Job: carry a syringe's plunger up and down, with the drive behind a wall and the syringe in front of it. 100 a year.

Datum: the vertical lead screw, x across, y to the rear.

- Two 8 mm shafts at x ±19, y 0, with ball bushes 15 outside and 24 long, rated 274 N.
- Screw nut: barrel 10.2, flange on top, four M3 screws on a 16 mm circle.
- Plunger at y -59: M4 stud with a 10 mm collar above and a knurled nut below. It must go in from the front.
- The wall fills y -31 to -21.5 and has a slot 12 wide and 78 high.
- Sensor flag on top: one M3 screw at x 7, y 15.5.
- Bumpers meet the end faces at x 24, from y -21.5 to -8.5.
- Travel 63 mm. Room behind the wall: 70 wide, 75 high, back to y 30.

Force at the plunger: 180 N rated, 390 N if the motor stalls.

The plunger pulls 59 mm off the screw, so tilting governs. At 180 N the moment is 10.6 N m. I make the body 58 mm high, which puts a bush at each end of both bores with 34 mm between centres. That is 312 N a pair, or 156 N a bush, against 274 N rated. A stall exceeds the rating, but only at standstill.

A fork reaches through the wall, 10 mm wide in the 12 mm slot and 8 mm high, so its travel still fits in 78 mm. At its root, 44.5 mm from the plunger, 180 N gives 75 MPa and a stall 163 MPa, below the yield of 6061-T6. Radii of 6.5 mm ease it into the body. Its 4.5 mm slot is open to the front, so the stud slides in.

One piece is milled from solid: the fork's outline from below, then the space over the fork and the three bores from above in one set-up, which keeps the bores parallel. The bush bores have 0.03 mm for retaining compound.

The part in FreeCAD (millimetres):

```python
"""Pump sled. The origin is the lower front left corner of its body; the lead screw stands at x 30, y 14.5."""

import math
import FreeCAD as App
import Part
from FreeCAD import Vector


def about(centre, size):
    return centre - size / 2, centre + size / 2


def extent(span):
    return span[1] - span[0]


def row(centre, pitch, count):
    return [centre + (k - (count - 1) / 2) * pitch for k in range(count)]


PITCH = {3: 0.5}
TAP_DRILL = {3: 2.5}
CLEARANCE = {4: 4.5}
NUT_FLANGE = 3.5
NUT_BARREL = 10.2
NUT_CIRCLE = 16
SLIP = 0.03  # play of a slip fit, and room for retaining compound
LEAD_IN = 0.5  # chamfer at the mouth of every seat
HOOD_SHEET = 1.5
MOUNT_SIDE = 43
PUMP_X, SYRINGE_Y = -248, -28
PUMP_Y = HOOD_SHEET + 8 + MOUNT_SIDE / 2
SLED = about(PUMP_X, 60), (16.5, 51), (201, 259)
FORK_WIDTH, FORK_HEIGHT, FORK_Y, FORK_ROOT = 10, 8, SYRINGE_Y - 8, 6.5
SHAFT_X = row(PUMP_X, 38, 2)
BUSH_D = 15
PUMP_NUT = Vector(PUMP_X, PUMP_Y, SLED[2][1])
PUMP_SENSOR_Y = 46.5
FLAG_SHEET = 1
FLAG_HOLE = 7
END_FLAG = Vector(PUMP_X, PUMP_SENSOR_Y, SLED[2][1])


def grid(along, across):
    """Four seats on a rectangle."""
    return [Vector(x, y, 0) for x in row(0, along, 2) for y in row(0, across, 2)]


NUT_SQUARE = NUT_CIRCLE / math.sqrt(2)
END_FLAG_SCREWS = [END_FLAG + Vector(FLAG_HOLE, 0, 0)]
PUMP_NUT_SCREWS = [PUMP_NUT + seat for seat in grid(NUT_SQUARE, NUT_SQUARE)]


def block(x, y, z):
    """A block between limits."""
    return Part.makeBox(extent(x), extent(y), extent(z), Vector(x[0], y[0], z[0]))


def holes(shape, places, d, depth):
    for place in places:
        shape = shape.cut(Part.makeCylinder(d / 2, depth, place - Vector(0, 0, depth)))
    return shape


def seats(shape, places, d, depth):
    """Reamed or bored holes with a lead-in."""
    shape = holes(shape, places, d, depth)
    for place in places:
        shape = shape.cut(Part.makeCone(d / 2, d / 2 + LEAD_IN, LEAD_IN, place - Vector(0, 0, LEAD_IN)))
    return shape


def tapped(shape, places, m, depth):
    """Tapped holes, drilled two pitches deeper than their thread."""
    shape = holes(shape, places, m, depth)
    return holes(shape, places, TAP_DRILL[m], depth + 2 * PITCH[m])


def thread(shape, places, m, length, grip):
    """The tapped holes that screws go into; grip is what lies between the seat and the thread."""
    return tapped(shape, places, m, math.ceil(length - grip + 1.5 * PITCH[m]))


x, y, z = SLED

# Fork, with its rounded roots and open slot
left, right = about(PUMP_X, FORK_WIDTH)
slot_left, slot_right = about(PUMP_X, CLEARANCE[4])
bend = FORK_ROOT * (1 - math.sqrt(0.5))


def point(px, py):
    return Vector(px, py, z[0])


edges = [Part.Arc(point(left - FORK_ROOT, y[0]),
                  point(left - bend, y[0] - bend),
                  point(left, y[0] - FORK_ROOT)).toShape()]
edges += Part.makePolygon([point(left, y[0] - FORK_ROOT), point(left, FORK_Y),
                           point(slot_left, FORK_Y), point(slot_left, SYRINGE_Y)]).Edges
edges.append(Part.Arc(point(slot_left, SYRINGE_Y),
                      point(PUMP_X, SYRINGE_Y + CLEARANCE[4] / 2),
                      point(slot_right, SYRINGE_Y)).toShape())
edges += Part.makePolygon([point(slot_right, SYRINGE_Y), point(slot_right, FORK_Y),
                           point(right, FORK_Y), point(right, y[0] - FORK_ROOT)]).Edges
edges.append(Part.Arc(point(right, y[0] - FORK_ROOT),
                      point(right + bend, y[0] - bend),
                      point(right + FORK_ROOT, y[0])).toShape())
edges.append(Part.LineSegment(point(right + FORK_ROOT, y[0]), point(left - FORK_ROOT, y[0])).toShape())
fork = Part.Face(Part.Wire(edges)).extrude(Vector(0, 0, FORK_HEIGHT))

sled = block(*SLED).fuse(fork).removeSplitter()
sled = seats(sled, [Vector(shaft, PUMP_Y, z[1]) for shaft in SHAFT_X], BUSH_D + SLIP, extent(z))  # two LM8 ball bushes each
sled = seats(sled, [PUMP_NUT], NUT_BARREL + 0.1, extent(z))
sled = thread(sled, PUMP_NUT_SCREWS, 3, 10, NUT_FLANGE)
sled = thread(sled, END_FLAG_SCREWS, 3, 6, FLAG_SHEET)

result = sled.translated(Vector(-x[0], -y[0], -z[0]))
Part.show(result)
```
